- Squeezes the glued wooden wall of a tapered shower bucket near its rim, so that the joints stay shut.
- Heights are from the bucket's foot. The wall has 18 flats that meet at 20° corners. They are 168.3 mm from the axis at 263 mm up and 171.0 mm at 286 mm up, and lean outward by 6.6°.
- Room: from the top of two side blocks at 239 mm to the edge of a bolt at 289 mm.
- The girth differs a little from one glued wall to the next.
- Soaked wood may put it under an estimated 4.1 kN of tension.
- It is always damp or wet, in full view, and touched by hands.
- 1,500 a year, at a cost that rules out press tools.

The wall's own taper can do the tightening: a closed band driven up from the narrow end grips harder as it climbs. That needs no tensioning screw, which saves cost, but the band can't be drawn tighter later except by driving it further.

A strip of 304 stainless, 23 × 1 mm, yields at about 23 × 210 = 4.8 kN, above the 4.1 kN expected. It sits from 263 to 286 mm, which leaves a little over 3 mm below the bolt for driving it further.

A band on a taper unrolls to an arc, so the strip is laser-cut curved, deburred and polished. It is then bent at each corner to a 10 mm inside radius, and bites into the corners of the wood by a few hundredths of a millimetre.

The ends overlap by 36 mm, within one flat that is 59 mm wide. They are slid to the girth of each wall and closed with four spot welds.

The part in CadQuery (millimetres):

```python
"""Upper hoop."""

from math import atan, cos, radians, sin, tan
import cadquery as cq

STAVES = 18
RIM_D = 360
FOOT_D = 280
HEIGHT = 340
HOOP_W = 23
HOOP_R = 10
UPPER_HOOP_Z = 263
HOOP_T, HOOP_BITE = 1, 0.04  # driven up the taper until they bite into the corners
LAP = 36  # slid to suit the girth of each glued shell, and closed by four spot welds
PITCH = 360 / STAVES
HALF = radians(PITCH / 2)
FLARE = (RIM_D - FOOT_D) / 2 / HEIGHT
TAPER = atan(FLARE * cos(HALF))


def flat_r(z, out=0):
    """From the bucket's axis to a stave's outer face at height z, or to a plane `out` beyond it."""
    return FOOT_D / 2 * cos(HALF) + z * tan(TAPER) + out / cos(TAPER)


HOOP_GAP = HOOP_R * (1 - cos(HALF)) - HOOP_BITE


def hoop_corners(z, out):
    """The strip's line at height z, `out` from its inner face. At the lap it rides on itself.

    Gives the first point, the start, middle and end of each rounded corner, and the last point.
    """
    flats = [flat_r(z, out + gap) for gap in (*[HOOP_GAP] * STAVES, HOOP_GAP + HOOP_T + 0.02)]
    r = HOOP_R + out
    corners = []
    for k, (a, b) in enumerate(zip(flats, flats[1:])):
        # centre of the corner's arc, with flat k square to x
        x, y = a - r, (b - r - (a - r) * cos(2 * HALF)) / sin(2 * HALF)
        turn = radians(k * PITCH)
        cx, cy = x * cos(turn) - y * sin(turn), x * sin(turn) + y * cos(turn)
        corners.append([(cx + r * cos(turn + t), cy + r * sin(turn + t)) for t in (0, HALF, 2 * HALF)])
    return (flats[0], -LAP / 2), corners, (flats[-1], LAP / 2)


def hoop_section(rise):
    """The strip's outline, `rise` above the hoop's lower edge."""
    inner_start, inner, inner_end = hoop_corners(UPPER_HOOP_Z + rise, 0)
    outer_start, outer, outer_end = hoop_corners(UPPER_HOOP_Z + rise, HOOP_T)
    outline = cq.Workplane("XY", origin=(0, 0, rise)).moveTo(*inner_start)
    for start, middle, end in inner:
        outline = outline.lineTo(*start).threePointArc(middle, end)
    outline = outline.lineTo(*inner_end).lineTo(*outer_end)
    for start, middle, end in reversed(outer):
        outline = outline.lineTo(*end).threePointArc(middle, start)
    return outline.lineTo(*outer_start).close().val()


band = cq.Solid.makeLoft([hoop_section(rise) for rise in (0, HOOP_W * cos(TAPER))], True)

result = cq.Workplane(obj=band)
```
